After winding, each of the twelve slots in our motor's stator is still open toward the rotor, and two coils at different voltages lie side by side in it. One part should shut the slot and part the coils. It is pushed in endwise; varnish then holds it.

Measure outward from the motor's axis along the slot's centre line. The slot lining's floor is two faces that slope inward by 15° from a ridge at 41.4 mm. Its mouth is in the middle, up to 4.2 mm wide. The coils lie 0.87 mm above that floor and 1.55 mm apart. The slot's lined bottom is at 53.9 mm. Core and end plates together are 63.2 mm long, and there are 10 mm free beyond each end. It sees 220 V and class F heat. We use 240,000 a year.

At 240,000 a year, a small moulding in flame-retardant, glass-filled PA6 does both jobs in one push. Class F allows 155 °C, which is more than common grades of it stand for years, so order a heat-stabilised grade that its maker lists for class F insulation.

The foot is 7 mm wide and bent to the lining's 15° slopes. It laps the mouth by at least 1.4 mm on each side. Its thickness, 0.85 mm measured radially, is 0.82 mm square to the slope, so it slides into the 0.87 mm under the coils.

From its middle rises a web 1.1 mm thick at the root and 0.87 mm at the tip, with at least 0.22 mm to spare on each side between the coils. The whole wedge is 13 mm high and ends at 53.5 mm, just short of the slot's bottom, so the phases are parted over nearly the full depth. A 0.5 mm radius strengthens its root.

The length of 70 mm leaves 3.4 mm beyond each end plate, where the coils turn. The web's ends slope and the foot's corners are cut, to find the way past the wire. The gate sits on the foot's square end, which touches nothing.

The part in build123d (millimetres):

```python
"""Slot wedge. Its foot shuts the slot's mouth and laps both lips of the liner; its web parts the two phases in the slot.

z points outward along the slot's centre line, and z = 0 lies 40.5 mm from the motor's axis; y runs along the motor.
"""

import math
from build123d import *

TEETH = 12
LINER_DRAFT = 0.5
WEDGE_L, WEDGE_W, WEDGE_T, WEDGE_WEB_T, WEDGE_H, WEDGE_R = 70, 7, 0.85, 1.1, 13, 0.5


def slope(angle):
    return math.tan(math.radians(angle))


HALF_PITCH = 180 / TEETH
WEDGE_RISE = WEDGE_W / 2 * slope(HALF_PITCH)
WEDGE_NOSE_H = WEDGE_RISE + WEDGE_T + WEDGE_R

half, web = WEDGE_W / 2, WEDGE_WEB_T / 2
side = [(half, 0), (half, WEDGE_T), (web, WEDGE_T + (half - web) * slope(HALF_PITCH)), (web - WEDGE_H * slope(LINER_DRAFT), WEDGE_H)]
with BuildPart() as part:
    with BuildSketch(Plane.XZ) as section:
        Polygon((0, WEDGE_RISE), *side, *[(-x, z) for x, z in side[::-1]], align=None)
        fillet(section.vertices().group_by(Axis.Y)[-2], WEDGE_R)
    extrude(amount=WEDGE_L / 2, both=True)
    with BuildSketch(Plane.YZ):  # both ends of the web lead in; the foot's end is square, for the gate
        Rectangle(WEDGE_L, WEDGE_NOSE_H, align=(Align.CENTER, Align.MIN))
        with Locations((0, WEDGE_NOSE_H)):
            Trapezoid(WEDGE_L, WEDGE_H - WEDGE_NOSE_H, 80, align=(Align.CENTER, Align.MIN))
    extrude(amount=half, both=True, mode=Mode.INTERSECT)
    with BuildSketch() as plan:
        Rectangle(WEDGE_W, WEDGE_L)
        chamfer(plan.vertices(), 1.5)
    extrude(amount=WEDGE_H, mode=Mode.INTERSECT)

result = part.part
```
